Please design the piece that steadies a taped coil in its plastic case. The coil is a ring, 50.8 mm inside and 68.5 mm outside, with its edges rounded to about 2.4 mm. A flat case wall faces each end at a distance of 1.3 mm, and one piece goes into each gap.

It must stop the coil from rattling and from turning about its axis, yet press softly, because strain in the steel core spoils the transformer's accuracy. It also has to take up small differences in the coil's length. A plastic tunnel up to 50 mm across passes through the middle, and the side walls stand 35 mm from the axis. The case is closed for good, at about 60 °C. Quantity: 100,000 a year.

Soft pressure over a gap that varies calls for foam. A free thickness of 2 mm in a 1.3 mm gap means (2 - 1.3) / 2 = 35% squeeze, so the pad still presses if the coil comes out slightly short. Adhesive on both faces ties coil to case and stops it turning, with no need for a hard clamp.

The pad is a plain ring with a mean diameter of 60.25 mm, close to the coil's own. It is 7 mm wide, so it measures 53.25 mm inside and 67.25 mm outside. That covers the flat of the coil's end and clears both the tunnel and the side walls.

A steel-rule die cuts it from self-adhesive sheet. The 7 mm web is wide enough to cut and handle without tearing.

CAD program (build123d, mm):

```python
"""Pad. Foam between shell and coil, at its free thickness."""

from build123d import *

CORE_BORE = 55.5
CORE_D = 65
CORE_R = (CORE_D + CORE_BORE) / 4
PAD_W, PAD_T = 7, 2  # squeezed by 35%
UP = (Align.CENTER, Align.CENTER, Align.MIN)

with BuildPart() as pad:
    Cylinder(CORE_R + PAD_W / 2, PAD_T, align=UP)
    Hole(CORE_R - PAD_W / 2)

result = pad.part
```
